A rotary table's hollow disc is driven 8:1 by this wheel, at up to 46 N m and 75 rpm, both ways, in grease; 400 are needed a year. Heights run down from the underside of the main bearing's inner ring (50 bore, abutment up to 57), which the wheel must clamp upward. The pinion has 14 teeth of normal module 0.8, 20 degrees, 16.26 degrees right-hand, shift +0.4, from 3 to 14.5 down, on an axis 52.5 away. The disc offers a 35.02 pilot, six M4 threads on a 42 circle and a 4 mm dowel on that circle, midway between two threads and standing 6 down. The disc's end face, which holds them, stops 0.2 above the ring's underside. The fixed housing leaves a 72 bore down to 3 and a 95 bore from there to 15, where a central boss 70 across rises to 10.5 down. Flanks cannot be ground.

Eight times 14 gives 112 teeth, left-hand, and a shift of −0.4 keeps the 52.5 centres. The teeth carry 46 / 0.0467 = 985 N, so I choose 16MnCr5, turned, hobbed and case-hardened, with a face of 11.

The flanks stay as hobbed, so the quench must distort little. Recesses underneath therefore bring the section down from 14.5 to between 5.5 and 9.5. The outer one, 78 across, also clears the fixed boss, and a deeper 54 mm well takes the screw heads.

The bore is ground to 35 and shrunk on the pilot with 0.02 of interference. The dowel's hole is a radial slot, 4.04 by 4.34, so it fixes the angle while the pilot alone centres the wheel. A raised face 57 across, ground, touches only the inner ring; the boss outside it is 0.5 lower.

CAD program (FreeCAD, mm):

```python
"""Output gear. Its own z runs up from its underside; the underside of the bearing's inner ring is at z = 14.5.
The Z_ constants are heights in the whole table, where the gear's underside is at 120.5."""

import FreeCAD as App
import Part
from FreeCAD import Vector
from math import acos, cos, degrees, dist, pi, radians, sin, sqrt, tan

LEAD, EDGE = 0.5, 0.3  # lead-in chamfer, broken edge
SLIP = 0.04
CLEAR = {3: 3.4, 4: 4.5, 5: 5.5}  # ISO 273 medium
CROSS_ROLLER = (50, 80, 13)  # RB5013, clearance C0, running accuracy P5
DOWEL = (4, 12)
OFFSET = 52.5  # between the input and output axes
ADAPTER_H = 32.5
BODY_H = 33.5
FLANGE_H = 17.5
SPACER_H = 32.5
BASE_H = 12
HOUSING_H = 26.5
Z_BODY = ADAPTER_H
Z_FLANGE = Z_BODY + BODY_H
Z_SPACER = Z_FLANGE + FLANGE_H
Z_BASE = Z_SPACER + SPACER_H
Z_HOUSING = Z_BASE + BASE_H
Z_TOP = Z_HOUSING + HOUSING_H
PRESSURE = 20
WHEEL_BACKLASH = 0.01
FINAL_M = 0.8
PINION_Z = 14
WHEEL_Z = 112
SHIFT = 0.4
WHEEL_W = 11
HELIX = degrees(acos(FINAL_M * (PINION_Z + WHEEL_Z) / 2 / OFFSET))  # right-hand pinion, left-hand wheel
RUNNING_GAP = 0.5  # above the toothed rim, and between the boss and the bearing
INNER_BEARING_D = 57
SHOULDER_T = 3
RETAINER_T = CROSS_ROLLER[2] / 2
Z_RETAINER = Z_TOP - RETAINER_T
Z_MAIN_BEARING = Z_RETAINER - CROSS_ROLLER[2]
CAVITY_H = Z_MAIN_BEARING - SHOULDER_T - Z_HOUSING
WHEEL_PILOT_D = 35  # the wheel is warmed and shrinks on to it
WHEEL_RECESS_D = 78
WHEEL_RECESS_H = 5
WHEEL_WELL_D = 54  # for the heads of its screws
WHEEL_WELL_H = 9
WHEEL_BOSS_D = 70
WHEEL_PCD = 42
WHEEL_SCREWS = 6
WHEEL_DOWEL_ANGLE = 30
WHEEL_DOWEL_FLOAT = 0.3  # the dowel's slot is radial, so that the pilot alone centres the wheel, warm or cold
Z_WHEEL = Z_HOUSING + CAVITY_H - RUNNING_GAP - WHEEL_W
WHEEL_H = Z_MAIN_BEARING - Z_WHEEL


def polar(r, angle):
    return Vector(r * cos(radians(angle)), r * sin(radians(angle)), 0)


def ring_of(pcd, count, first=0):
    return [polar(pcd / 2, first + 360 * k / count) for k in range(count)]


WHEEL_HOLES = ring_of(WHEEL_PCD, WHEEL_SCREWS)


def chamfered(corners):
    """The points (diameter, z) of a half section whose corners are (diameter, z) or (diameter, z, chamfer)."""
    points = []
    for k, (d, z, *size) in enumerate(corners):
        for other in (corners[k - 1], corners[(k + 1) % len(corners)]) if size else ():
            share = size[0] / dist((d / 2, z), (other[0] / 2, other[1]))
            points.append((d + (other[0] - d) * share, z + (other[1] - z) * share))
        if not size:
            points.append((d, z))
    return points


def half_section(corners):
    points = [Vector(d / 2, 0, z) for d, z in chamfered(corners)]
    return Part.Face(Part.makePolygon(points + points[:1]))


def pitch_d(module, teeth, helix=0):
    return module * teeth / cos(radians(helix))


def tip_d(module, teeth, shift=0, helix=0):
    return pitch_d(module, teeth, helix) + 2 * module * (1 + shift)


def flank(module, teeth, backlash, shift=0, helix=0):
    """One flank from root to tip, as (radius, degrees from the tooth's middle)."""
    r = pitch_d(module, teeth, helix) / 2
    pressure = acos(1 / sqrt(1 + (tan(radians(PRESSURE)) / cos(radians(helix))) ** 2))
    base = r * cos(pressure)
    root, tip = r + module * (shift - 1.25), r + module * (shift + 1)
    half = (pi / 2 + 2 * shift * tan(radians(PRESSURE))) / teeth - backlash / (2 * r) + tan(pressure) - pressure
    first, last = (sqrt((v / base) ** 2 - 1) for v in (root, tip))
    rolls = [sqrt(first**2 + (last**2 - first**2) * k / 2) for k in range(3)]
    return [(base * sqrt(1 + t * t), degrees(half - t + acos(1 / sqrt(1 + t * t)))) for t in rolls]


def toothed(module, teeth, backlash, shift=0, helix=0):
    """The outline of a gear, with a tooth on the x axis."""
    side = flank(module, teeth, backlash, shift, helix)
    (root, foot), (tip, land), step = side[0], side[-1], 360 / teeth
    edges = []
    for k in range(teeth):
        middle = k * step
        for arc in (
            [polar(r, middle - a) for r, a in side],
            [polar(tip, middle + a) for a in (-land, 0, land)],
            [polar(r, middle + a) for r, a in reversed(side)],
            [polar(root, middle + a) for a in (foot, step / 2, step - foot)],
        ):
            edges.append(Part.Arc(*arc).toShape())
    return Part.Wire(edges)


def helical(teeth, backlash, shift, helix, width):
    lead = pi * pitch_d(FINAL_M, teeth, helix) / tan(radians(abs(helix)))
    axis = Part.Wire(Part.makeLine(Vector(0, 0, 0), Vector(0, 0, width)))
    guide = Part.makeHelix(lead, width, 1, 0, helix < 0)
    sweep = Part.BRepOffsetAPI.MakePipeShell(axis)
    sweep.setAuxiliarySpine(guide, True, 0)
    sweep.add(toothed(FINAL_M, teeth, backlash, shift, helix))
    sweep.build()
    sweep.makeSolid()
    return sweep.shape()


def dowel_slot_plan():
    r = (DOWEL[0] + SLIP) / 2
    x1, x2 = WHEEL_PCD / 2 - WHEEL_DOWEL_FLOAT / 2, WHEEL_PCD / 2 + WHEEL_DOWEL_FLOAT / 2
    outline = Part.Wire([
        Part.makeLine(Vector(x1, -r, 0), Vector(x2, -r, 0)),
        Part.Arc(Vector(x2, -r, 0), Vector(x2 + r, 0, 0), Vector(x2, r, 0)).toShape(),
        Part.makeLine(Vector(x2, r, 0), Vector(x1, r, 0)),
        Part.Arc(Vector(x1, r, 0), Vector(x1 - r, 0, 0), Vector(x1, -r, 0)).toShape(),
    ])
    return Part.Face(outline).rotated(Vector(0, 0, 0), Vector(0, 0, 1), WHEEL_DOWEL_ANGLE)


WHEEL_TIP_D = tip_d(FINAL_M, WHEEL_Z, -SHIFT, HELIX)
WHEEL_SECTION = [
    (WHEEL_PILOT_D, WHEEL_WELL_H, EDGE), (WHEEL_WELL_D, WHEEL_WELL_H, 1), (WHEEL_WELL_D, WHEEL_RECESS_H, LEAD), (WHEEL_RECESS_D, WHEEL_RECESS_H, 1),
    (WHEEL_RECESS_D, 0, LEAD), (WHEEL_TIP_D, 0), (WHEEL_TIP_D, WHEEL_W), (WHEEL_BOSS_D, WHEEL_W, LEAD), (WHEEL_BOSS_D, WHEEL_H - RUNNING_GAP, LEAD),
    (INNER_BEARING_D, WHEEL_H - RUNNING_GAP), (INNER_BEARING_D, WHEEL_H), (WHEEL_PILOT_D, WHEEL_H, LEAD)]

rim_d = (WHEEL_RECESS_D + WHEEL_TIP_D) / 2
gear = helical(WHEEL_Z, WHEEL_BACKLASH, -SHIFT, -HELIX, WHEEL_W)
gear = gear.cut(Part.makeCylinder(rim_d / 2, WHEEL_W + 2, Vector(0, 0, -1)))
web = half_section([(min(d, rim_d), *rest) for d, *rest in WHEEL_SECTION])
gear = gear.fuse(web.revolve(Vector(0, 0, 0), Vector(0, 0, 1), 360)).removeSplitter()
for hole in WHEEL_HOLES:
    gear = gear.cut(Part.makeCylinder(CLEAR[4] / 2, WHEEL_H, hole))
gear = gear.cut(dowel_slot_plan().extrude(Vector(0, 0, WHEEL_H)))

result = gear
Part.show(result)
```
